A simulator's seat stands on a tubular riser, which must be bolted to a thin deck and come off again. Two of these pieces, one at the rear and one at the front, join riser and deck. Datum: the middle of the deck's width, on the line of the fixing points.

- Above: two 30 mm square tubes run fore and aft, centred at x = ±258.
- Below: 2 mm deck sheet, with M6 threads at x = ±110, ±190 and ±295.
- A 40 mm wide joist lies under the sheet, parallel to the piece, centred 30 mm behind the line.
- The deck is 800 mm wide.
- Load: a 1,200 N rider, centred 595 mm above the deck, which rolls 8°.
- Bare feet and hands may touch it. 120 a year.

The tubes mustn't stand on bare 2 mm sheet, so a wide flat strap spreads their load and reaches the joist. It is laser cut from 4 mm S235.

At 70 mm wide with the holes on its middle line, its rear edge lies 25 mm over the joist, while the screws pass clear in front of it. A length of 680 mm reaches past the outermost screws by 45 mm. Each tube has a hole on either side, at 190 and 295, so the weld between them is held down from both sides.

Roll hardly loads the screws: 1,200 × sin 8° × 0.595 = 99 N m moves 193 N from one tube to the other, less than the 600 N that rests on each. The holes are 7 mm, for the play of a welded frame. The corners have a 15 mm radius for feet and hands. That doesn't blunt the laser-cut edges, which would stay sharp: the outline is broken by 0.3 mm all round, above and below, before the strap is welded and painted.

The part in CadQuery (millimetres):

```python
"""Riser strap."""

import cadquery as cq

STRAP_L = 680
STRAP_W = 70
STRAP_T = 4
STRAP_BOLTS_X = (-295, -190, -110, 110, 190, 295)
EDGE_BREAK = 0.3  # on the cut outline, for bare feet and hands
CLEAR = {3: 3.4, 4: 4.5, 5: 5.5, 6: 6.6, 8: 9, 10: 11}  # clearance holes, ISO 273


strap = (
    cq.Workplane("XY")
    .box(STRAP_L, STRAP_W, STRAP_T, centered=(True, True, False))
    .edges("|Z")
    .fillet(15)
    .faces("|Z")
    .edges()
    .chamfer(EDGE_BREAK)
    .faces(">Z")
    .workplane(origin=(0, 0, 0))
    .pushPoints([(x, 0) for x in STRAP_BOLTS_X])
    .hole(CLEAR[6] + 0.4)
)

result = strap
```
